Beside the hinge edge of each front door, a 12 mm square strip of sponge rubber keeps rain out of a steel cabinet, and it needs a firm backing. Seen from the door's edge, the backing face must stand 9 mm away, so that the shut door squeezes the strip by 3 mm; the strip lies 4 to 16 mm behind the door's outer face. The corner skin next to it is 1.5 mm steel, flush with the door outside, and the plates below and above leave 1,191 mm between them. About 40 mm behind the skin is free. The strip pushes with roughly 0.4 N per millimetre of length. We need 400 a year.

All that is asked is a straight, stiff edge for the sponge strip to lean on. A flat bar of S235, 3 x 20 mm, sawn to 1,191 mm, fills the height between the plates and needs no other work. It is welded to the inside of the corner skin and coated with the cabinet.

Standing on edge, the bar reaches from 1.5 to 21.5 mm behind the door's outer face. The strip lies at 4 to 16 mm, so it is backed over its whole depth, with 2.5 mm to spare in front and 5.5 mm behind.

The load is small. The strip's push acts 8.5 mm from the weld: 0.4 x 8.5 / (3² / 6) = 2.3 MPa. A thickness of 3 mm also suits welding to the 1.5 mm skin. Folding the skin's edge inward instead would add a bend to a larger sheet.

The model, in CadQuery:

```python
"""Jamb bar, upright. x runs through its thickness and y through its depth, both from the bar's middle; z is the height above the ground, so the bar starts at 83, on the lower plate."""

import cadquery as cq

SKIRT = 80
SEAM = 1277
SILL_T = 3
JAMB_BAR = (3, 20)

FRONT_Z = (SKIRT + SILL_T, SEAM - SILL_T)

bar = (
    cq.Workplane("XY")
    .workplane(offset=FRONT_Z[0])
    .rect(*JAMB_BAR)
    .extrude(FRONT_Z[1] - FRONT_Z[0])
)

result = bar
```
